Main carrier of a battery gyroscope toy. Datum: spin axis and top face, z up, front at −y.

- Motor upright on the axis: can 20.1 × 15.1, flats front and rear, underside at z 0.6, nose 6.15 × 1.7.
- Thermal cut-out 5.4 × 2.4, 13.5 high, bonded to the motor's rear flat, from z 0; two 0.8 leads rise to the motor at (5.8, −8).
- AA cells (13.7 to 14.5 across, 50.5 long) along y at x ±20, from above; contacts and springs take 4.7 more.
- Contacts 0.3 thick, staked through holes 1.55 at (±15.1, ±22.4) and (±24.9, ±22.4); their tags leave through the trays' inner walls at y ±27.5.
- Lower frame's posts meet yours at (±23.7, ±39.4), z −10.4, spigots 5.7 × 0.9.
- Keys (shank 3.4, bit 4.9 × 1.8) pass there; at (0, ±14) they hook at z 7.6, under cage sleeves from z 10.7.
- Guard pegs 3.3 × 3.4 from below at (±30, ±34.9); cage legs 3.1 from above at (±14.6, ±43.6).
- Cover screws 1.7 at (±8, ±22.8), through flanges from z 3.6; switch 11 × 5 at y 33.5.
- Lamps shine down at radius 34.8, 0 and ±19° from the front.
- Lamp board 1 thick, underside at z 1, holes 1.8 at (±5.7, −34).
- Flywheel below: radius 40.5, top at z −4.3.

Falls from 1 m. 200,000 a year, no side slides.

Nearly everything meets here, so one moulding should locate it all. ABS is tough enough for falls and can be heat staked over the contacts. The mould is two plates, parted at the underside.

The floor is 1.4 mm, and the two trays stiffen it. Each bay is 15.4 × 55.2 mm. Its lips stand 12.9 apart, so they hold even a 13.7 cell by 0.4 a side. Lips would normally need slides. Instead, windows in the floor let the steel reach up under them. Two ribs across each tray cradle the cell and brace the side walls.

The motor's nose presses into a 6.05 bore, and four crush ribs grip its flats, so it needs no screws. The posts are 7.8 across, which leaves 1.6 mm to the flywheel. They have slots for the keys' bits and recesses for the frame's spigots. The roots of walls and tall bosses are rounded 0.6 mm against cracking.

The part in build123d (millimetres):

```python
"""Deck. Origin on the spin axis, in the top face. As moulded, before staking, the contacts' studs have no heads."""

import math
from build123d import *

WALL, THIN_WALL, RIB = 1.4, 1.2, 1.0
DRAFT, SHUT_OFF = 0.7, 4.0  # degrees a side; the second where the mould shuts on itself
ROOT_R = 0.6
LEAD_IN, LAND = 0.3, 2.5  # a land is the length of a seat that has no draft
TIGHT, CRUSH, SLIP, RUN, WIDE = 0.05, 0.2, 0.1, 0.2, 0.6  # on the diameter; crush is what a rib, key or knurl gives up
STACK_PLAY = 0.3
FRAME_LOW = 43.2
DECK_TOP = 64.0
POST_SEAM = (FRAME_LOW + DECK_TOP) / 2
CAP_TOP = 91.3
SLEEVE_TOP = 92.4
RING_R = 46.0
POST_ANGLE, GUARD_ANGLE, LEG_ANGLE = 31.0, 40.7, 18.5
POST_D, SOCKET_D, SOCKET_H, WEB_W = 7.8, 6.5, 4.0, 3.0
SHOULDER_W, SHOULDER_L, SHOULDER_H = 7.6, 2.4, 0.4  # where the cage's sockets meet the deck's edge
SPIGOT_D, SPIGOT_H = 5.7, 0.9
KEY_D = 3.4
KEY_T = 1.8
KEY_BIT_L = 4.9
KEY_SLOT_PLAY = 0.25
KEY_PIP_D, KEY_PIP_H, KEY_PIP_Z = 1.4, 0.35, 8.0
LONG_GRIP = DECK_TOP - FRAME_LOW
DECK_R, DECK_DISC_R = 43.6, 38.5
TRAY_X, TRAY_W, TRAY_L, TRAY_H, TRAY_SIDE_H = 20.0, 18.2, 58.0, 14.5, 10.7
TRAY_SHOULDER_R, TRAY_CORNER_R, TRAY_RISE, TRAY_NOTCH_R, TRAY_EDGE_R = 4.4, 2.2, 3.6, 4.0, 0.4
BAY_W, BAY_L, SLIT_W = TRAY_W - 2 * WALL, TRAY_L - 2 * WALL, 2.0
LIP_L, LIP_H, LIP_Z, LIP_GAP = 12.0, 0.9, 11.0, 12.9  # the lips clear the thickest cell, 14.5, and catch the thinnest, 13.7, by 0.4 each
LIP_WINDOW_W, LIP_WINDOW_L = 2.7, 14.4
CRADLE_D, CRADLE_LOW, CRADLE_Y, CRADLE_H, CRADLE_ROOT_R = 14.5, 0.4, 13.0, 6.0, 0.3  # the cradles also brace the side walls
CONTACT_T = 0.3
STUD_D = 1.4
STUD_HEAD_D = 2.6
STUD_HEAD_H = 0.6
STUD_AT = (4.9, 5.2)
TAG_X = 11.8
MOTOR_FLATS = 15.1
MOTOR_L = 25.0
MOTOR_NOSE_D = 6.15
MOTOR_Z = CAP_TOP - WALL - STACK_PLAY - MOTOR_L
MOTOR_RIB_X = 3.6
MOTOR_RIB_H = 6.0
CUTOUT = (5.4, 2.4, 13.5)
LEAD_NOTCH_X, LEAD_NOTCH_W = 5.8, 3.0
SLEEVE_Y = 14.0
LEG_D = 3.1
LEG_SOCKET_TOP = 67.0
GUARD_PEG_D = 3.3
GUARD_PEG_L = 3.4
SCREW_PILOT_D = 1.35
SCREW_BOSS_D = 3.8
SCREW_AT = (8.0, 22.8)
COVER_FLANGE_Z = 3.6
BOARD_H = 1.0
BOARD_REST_D = 1.6
BOARD_REST_AT = (14.8, -30.7)
BOARD_PEG_D = 1.6
BOARD_PEG_AT = (5.7, -34.0)
LAMP_ANGLES = (-19.0, 0.0, 19.0)
LAMP_WINDOW = (7.0, 4.0)
LAMP_WINDOW_R = 35.6
PLUG_Y = -28.0
SWITCH = (11.0, 5.0, 5.0)
SWITCH_Y = 33.5
SLOPE, SHUT_SLOPE = math.tan(math.radians(DRAFT)), math.tan(math.radians(SHUT_OFF))
ON_BASE = (Align.CENTER, Align.CENTER, Align.MIN)


def corners(x, y):
    return [(x, -y), (-x, -y), (-x, y), (x, y)]


def on_ring(angle):
    return corners(RING_R * math.sin(math.radians(angle)), RING_R * math.cos(math.radians(angle)))


POSTS, GUARD_SOCKETS, LEG_SOCKETS = on_ring(POST_ANGLE), on_ring(GUARD_ANGLE), on_ring(LEG_ANGLE)
SLEEVES = [(0, -SLEEVE_Y), (0, SLEEVE_Y)]
CONTACTS = [Location((x, y, 0), (0, 0, 0 if y < 0 else 180)) for x, y in corners(TRAY_X, BAY_L / 2)]
BOARD_PEGS, BOARD_RESTS, BOARD_PINS = ([(-x, y), (x, y)] for x, y in (BOARD_PEG_AT, BOARD_REST_AT, (TRAY_X - TAG_X, (CONTACT_T - BAY_L) / 2)))
LAMP_TURNS = [Rotation(0, 0, angle) for angle in LAMP_ANGLES]


def turned(profile, places=((0, 0),), mode=Mode.ADD):
    """Revolves an outline of (radius, z) about an upright axis at each place."""
    with BuildSketch(Plane.XZ) as section:
        Polygon(*profile, align=None)
    body = revolve(section.sketch, Axis.Z, mode=Mode.PRIVATE)
    with Locations(*places):
        add(body, mode=mode)


def boss(places, d, root, tip, edge=0.0, mode=Mode.ADD, slope=SLOPE):
    """A drafted round from z = root to z = tip, its far edge broken."""
    r, way = d / 2 - abs(tip - root) * slope, math.copysign(1, tip - root)
    end = [(r, tip - way * edge), (r - edge, tip)] if edge else [(r, tip)]
    turned([(0, root), (d / 2, root), *end, (0, tip)], places, mode)


def footed(features, root, radius=ROOT_R):
    """Walls, ribs or bosses that stand on a plate at z = root, with their roots rounded into it."""
    way = math.copysign(1, features.center().Z - root)
    with BuildPart() as part:
        add(features)
        with Locations((0, 0, root - way * WALL / 2)):
            plate = Box(4 * RING_R, 4 * RING_R, WALL)
        roots = part.edges().filter_by_position(Axis.Z, root - TIGHT, root + TIGHT)
        fillet(roots.filter_by(lambda edge: math.hypot(edge.center().X, edge.center().Y) < RING_R), radius)
        add(plate, mode=Mode.SUBTRACT)
    return part.part


def footed_boss(places, d, root, tip, edge=0.0, plate=None):
    """A boss with a rounded root. Where it overhangs its plate, the rounding ends at that outline."""
    with BuildPart() as one:
        boss([(0, 0)], d, root, tip, edge)
    with BuildPart() as bosses:
        with Locations(*places):
            add(footed(one.part, root))
        if plate:
            with BuildSketch(Plane.XY.offset(root)):
                add(plate)
                with Locations(*places):
                    Circle(d / 2)
            extrude(amount=2 * (tip - root), mode=Mode.INTERSECT)
    return bosses.part


def bore(places, d, mouth, floor, land=None):
    """A hole with a lead-in at its mouth. With a land it has its size for that length only, and opens with draft beyond."""
    way = math.copysign(1, floor - mouth)
    start = mouth + way * LEAD_IN
    end = [(d / 2, start + way * land), (d / 2 + (abs(floor - start) - land) * SLOPE, floor)] if land else [(d / 2, floor)]
    turned([(0, mouth), (d / 2 + LEAD_IN, mouth), (d / 2, start), *end, (0, floor)], places, Mode.SUBTRACT)


def block(places, width, length, root, tip, mode=Mode.ADD):
    """A drafted rib or pocket from z = root to z = tip."""
    with BuildSketch(Plane.XY.offset(root)) as plan:
        with Locations(*places):
            Rectangle(width, length)
    extrude(plan.sketch, abs(tip - root), dir=(0, 0, math.copysign(1, tip - root)), taper=DRAFT, mode=mode)


def keyhole(places, mouth, waist, floor, turn):
    """A way for a key: a bore that guides its shank at the waist and is drafted from there, with a slot at the angle turn for its bit."""
    r = (KEY_D + SLIP) / 2
    high, low = min(waist + LAND / 2, mouth - LEAD_IN), max(waist - LAND / 2, floor)
    mouth_r, floor_r = r + (mouth - LEAD_IN - high) * SLOPE, r + (low - floor) * SLOPE
    profile = [(0, mouth), (mouth_r + LEAD_IN, mouth), (mouth_r, mouth - LEAD_IN), (r, high), (r, low), (floor_r, floor), (0, floor)]
    turned(list(dict.fromkeys(profile)), places, Mode.SUBTRACT)
    for end in {mouth, floor} - {waist}:
        play = KEY_SLOT_PLAY + 2 * abs(end - waist) * SLOPE
        with BuildSketch(Plane.XY.offset(end)) as slots:
            with Locations(*places):
                SlotOverall(KEY_BIT_L + play, KEY_T + play, rotation=turn)
        extrude(slots.sketch, abs(end - waist), dir=(0, 0, waist - end), taper=DRAFT, mode=Mode.SUBTRACT)


def pip_grooves(places, start, collar, turn):
    """Grooves in a key's way, from its open end at z = start to just past the pip of a key whose collar is at z = collar."""
    way = math.copysign(1, collar - KEY_PIP_Z - start)
    length = abs(collar - KEY_PIP_Z - start) + KEY_PIP_D
    grown = 2 * length * SLOPE
    with BuildSketch(Plane.XY.offset(start)) as grooves:
        with Locations(*places):
            SlotOverall(KEY_D + 2 * KEY_PIP_H + KEY_SLOT_PLAY + grown, KEY_PIP_D + grown, rotation=turn)
    extrude(grooves.sketch, length, dir=(0, 0, way), taper=DRAFT, mode=Mode.SUBTRACT)


def plate_outline(radius, half_width, disc_radius):
    """The deck's plate: a round with two flats, and a smaller round that stands out of these."""
    with BuildSketch() as plan:
        Circle(radius)
        Rectangle(2 * half_width, 3 * radius, mode=Mode.INTERSECT)
        Circle(disc_radius)
    return plan.sketch


def socket_webs():
    """The webs from each post to the guard's socket beside it."""
    with BuildSketch() as plan:
        for post, socket in zip(POSTS, GUARD_SOCKETS):
            middle = (Vector(post) + Vector(socket)) / 2
            with Locations(middle):
                Rectangle(math.dist(post, socket), WEB_W, rotation=math.degrees(math.atan2(socket[1] - post[1], socket[0] - post[0])))
    return plan.sketch


def tray():
    """The right-hand tray about its own middle, with a slit for a contact's tag at each end of its inner wall."""
    grown = 2 * TRAY_H * SLOPE
    with BuildPart() as part:
        with BuildSketch() as plan:
            Rectangle(TRAY_W, TRAY_L)
            fillet(plan.vertices().sort_by_distance((TRAY_W, TRAY_L, 0))[0], TRAY_CORNER_R)
        extrude(amount=TRAY_H, taper=DRAFT)
        with BuildSketch(Plane.XY.offset(TRAY_H)) as bay:
            Rectangle(BAY_W + grown, BAY_L + grown)
            fillet(bay.vertices().sort_by_distance((TRAY_W, TRAY_L, 0))[0], TRAY_CORNER_R - WALL)
            with Locations([(-BAY_W / 2, side * (BAY_L + grown - SLIT_W) / 2) for side in (-1, 1)]):
                Rectangle(4 * WALL, SLIT_W)
        extrude(amount=TRAY_H, dir=(0, 0, -1), taper=DRAFT, mode=Mode.SUBTRACT)
        with BuildSketch(Plane.XZ) as end_view:
            with Locations((0, TRAY_H / 2)):
                Rectangle(TRAY_W + SLIP, TRAY_H)
            fillet(end_view.vertices().group_by(Axis.Y)[-1], TRAY_SHOULDER_R)
        extrude(amount=TRAY_L, both=True, mode=Mode.INTERSECT)
        fillet(part.faces().sort_by(Axis.Y)[0].edges().sort_by(Axis.Z)[1:], TRAY_EDGE_R)
        with BuildSketch(Plane.YZ):
            front, rear = -BAY_L / 2 + SLIP, TRAY_L / 2 - TRAY_RISE
            Polygon((front, TRAY_SIDE_H), (rear, TRAY_SIDE_H), (rear + WALL, TRAY_H), (front, TRAY_H), align=None)
        extrude(amount=TRAY_W, both=True, mode=Mode.SUBTRACT)
        # The inner wall stays level up to its slits, where fingers lift the cell
        with Locations((-BAY_W / 2, 0, TRAY_SIDE_H)):
            Box(4 * WALL, BAY_L - SLIT_W, TRAY_H, align=ON_BASE, mode=Mode.SUBTRACT)
        with BuildSketch(Plane.XZ):
            tip, root, top = LIP_GAP / 2, TRAY_W / 2 - RUN, LIP_Z + LIP_H
            Polygon((tip, TRAY_SIDE_H), (root, TRAY_SIDE_H), (root, top), (tip + LIP_H / 2, top), (tip, top - LIP_H / 2), align=None)
            mirror(about=Plane.YZ)
        extrude(amount=LIP_L / 2, both=True)
    return part.part


def cradle():
    """A rib across a tray, with a bed for the cell"""
    with BuildPart() as rib:
        block([(0, 0)], BAY_W + WALL, RIB + RUN, 0, CRADLE_H)
    with BuildPart() as part:
        add(footed(rib.part, 0, CRADLE_ROOT_R))
        with Locations((0, 0, CRADLE_LOW + CRADLE_D / 2)):
            Cylinder(CRADLE_D / 2, 3 * RIB, rotation=(90, 0, 0), mode=Mode.SUBTRACT)
    return part.part


def lip_windows():
    """The rooms under the trays' lips, open to the deck's underside. Their three sides that stand free in the bay are shut-offs."""
    outer = BAY_W / 2 + 2 * TRAY_H * SLOPE
    with BuildPart() as room:
        for rise in (0, WALL + LIP_Z):
            with BuildSketch(Plane.XY.offset(rise - WALL)):
                with Locations((outer - rise * SLOPE, 0)):
                    Rectangle(LIP_WINDOW_W - rise * (SLOPE + SHUT_SLOPE), LIP_WINDOW_L - 2 * rise * SHUT_SLOPE, align=(Align.MAX, Align.CENTER))
        loft(ruled=True)
    return [Location((x, 0), turn) * room.part for x in (-TRAY_X, TRAY_X) for turn in (0, 180)]


staked = True

under, seam, seat = -WALL, POST_SEAM - DECK_TOP, MOTOR_Z - DECK_TOP
pocket_y = (MOTOR_FLATS + RUN + WALL) / 2
outline, one_tray = plate_outline(DECK_R, TRAY_X + TRAY_W / 2 + RUN, DECK_DISC_R), tray()
with BuildPart() as walls:
    add(one_tray.moved(Location((TRAY_X, 0))))
    add(one_tray.moved(Location((TRAY_X, 0))).mirror(Plane.YZ))
    # Motor pocket between the trays, tied in front to the boss for a cage key; at the rear the cut-out's slot takes the tie away
    block([(0, -pocket_y), (0, pocket_y)], 2 * TRAY_X - TRAY_W + WALL, WALL, 0, TRAY_SIDE_H)
    fillet(walls.edges(Select.NEW).filter_by(Axis.Z, tolerance=2 * DRAFT), ROOT_R)
    block([(LEAD_NOTCH_X, -pocket_y)], LEAD_NOTCH_W, 2 * WALL, TRAY_SIDE_H, 0, Mode.SUBTRACT)
    block([(0, side * (pocket_y + WALL)) for side in (-1, 1)], WALL, 2 * WALL, 0, TRAY_SIDE_H)
with BuildPart() as deck:
    add(footed(walls.part, 0))
    extrude(outline, TRAY_H, mode=Mode.INTERSECT)
    extrude(outline, -WALL)
    extrude(socket_webs(), -WALL)
    add(footed_boss(POSTS, POST_D, under, seam, SLIP, outline + socket_webs()))
    boss(POSTS, POST_D, under, 0, RUN)
    boss(GUARD_SOCKETS, SOCKET_D, under, under + SOCKET_H, RUN)
    boss(LEG_SOCKETS, SOCKET_D, under, LEG_SOCKET_TOP - DECK_TOP, RUN)
    shoulders = [Rotation(0, 0, math.degrees(math.atan2(y, x))) * Location((DECK_R, 0)) for x, y in LEG_SOCKETS]
    block(shoulders, SHOULDER_L, SHOULDER_W, under, SHOULDER_H)
    with BuildSketch(Plane.XZ.offset(TRAY_L / 2 + SLIP)):
        with Locations((TRAY_X + TRAY_W / 2 - LEAD_IN, TRAY_H + TRAY_NOTCH_R / 2)):
            Circle(TRAY_NOTCH_R)
    extrude(amount=-2 * WALL, mode=Mode.SUBTRACT)
    add(lip_windows(), mode=Mode.SUBTRACT)
    with Locations(corners(TRAY_X, CRADLE_Y)):
        add(cradle())
    add(footed_boss(SLEEVES, POST_D, 0, TRAY_SIDE_H, SLIP))
    boss([(0, 0)], MOTOR_NOSE_D + 2 * WALL, 0, seat)
    block([(0, 0)], 2 * TRAY_X - TRAY_W + WALL, RIB, 0, seat)
    # The motor is pressed in by its nose and between four ribs; a slot takes the cut-out that is bonded to its rear flat
    bore([(0, 0)], MOTOR_NOSE_D - SLIP, seat, under)
    boss(corners(MOTOR_RIB_X, (MOTOR_FLATS - CRUSH + RIB) / 2), RIB, 0, MOTOR_RIB_H, LEAD_IN)
    block([(0, MOTOR_FLATS / 2)], CUTOUT[0] + WIDE, 2 * CUTOUT[1] + WIDE, TRAY_SIDE_H, 0, Mode.SUBTRACT)
    ledge = SLEEVE_TOP - LONG_GRIP - DECK_TOP
    boss(SLEEVES, POST_D - 2 * THIN_WALL, under, ledge, mode=Mode.SUBTRACT)
    keyhole(SLEEVES, TRAY_SIDE_H, ledge, ledge, 90)
    keyhole(POSTS, 0, under, seam, 90)
    pip_grooves(POSTS, seam, 0, 0)
    boss(POSTS, SPIGOT_D + SLIP, seam, seam + SPIGOT_H + RUN, mode=Mode.SUBTRACT)
    bore(GUARD_SOCKETS, GUARD_PEG_D - TIGHT, under, under + SOCKET_H, GUARD_PEG_L)
    bore(LEG_SOCKETS, LEG_D + RUN, LEG_SOCKET_TOP - DECK_TOP, under, LAND)
    # Seats of board and switch, lamp windows, and bosses for the covers' screws
    boss([*BOARD_RESTS, (0, PLUG_Y)], BOARD_REST_D, 0, BOARD_H)
    boss(BOARD_PEGS, BOARD_PEG_D + RIB, 0, BOARD_H)
    boss(BOARD_PEGS, BOARD_PEG_D, BOARD_H, COVER_FLANGE_Z, LEAD_IN)
    add(footed_boss(corners(*SCREW_AT), SCREW_BOSS_D, 0, COVER_FLANGE_Z))
    bore(corners(*SCREW_AT), SCREW_PILOT_D, COVER_FLANGE_Z, under)
    with BuildSketch():
        with Locations((0, SWITCH_Y - RIB)):
            Rectangle(SWITCH[0] + RUN + 2 * RIB, SWITCH[1])
        with Locations((0, SWITCH_Y)):
            Rectangle(SWITCH[0] + RUN, SWITCH[1] + SLIP, mode=Mode.SUBTRACT)
    extrude(amount=RIB)
    with BuildSketch():
        with Locations([turn * Location((0, -LAMP_WINDOW_R)) for turn in LAMP_TURNS]):
            RectangleRounded(*LAMP_WINDOW, RIB)
    extrude(amount=under, mode=Mode.SUBTRACT)
    # Studs for the contacts
    studs = [place * Location((side * STUD_AT[0], STUD_AT[1])) for place in CONTACTS for side in (-1, 1)]
    r, head_r, head_top = STUD_D / 2, STUD_HEAD_D / 2, CONTACT_T + STUD_HEAD_H
    plain_top = CONTACT_T + STUD_HEAD_H * (head_r / r) ** 2
    end = [(r, CONTACT_T), (head_r, CONTACT_T), (head_r, head_top), (0, head_top)] if staked else [(r, plain_top), (0, plain_top)]
    turned([(0, 0), (r, 0), *end], studs)

result = deck.part
```
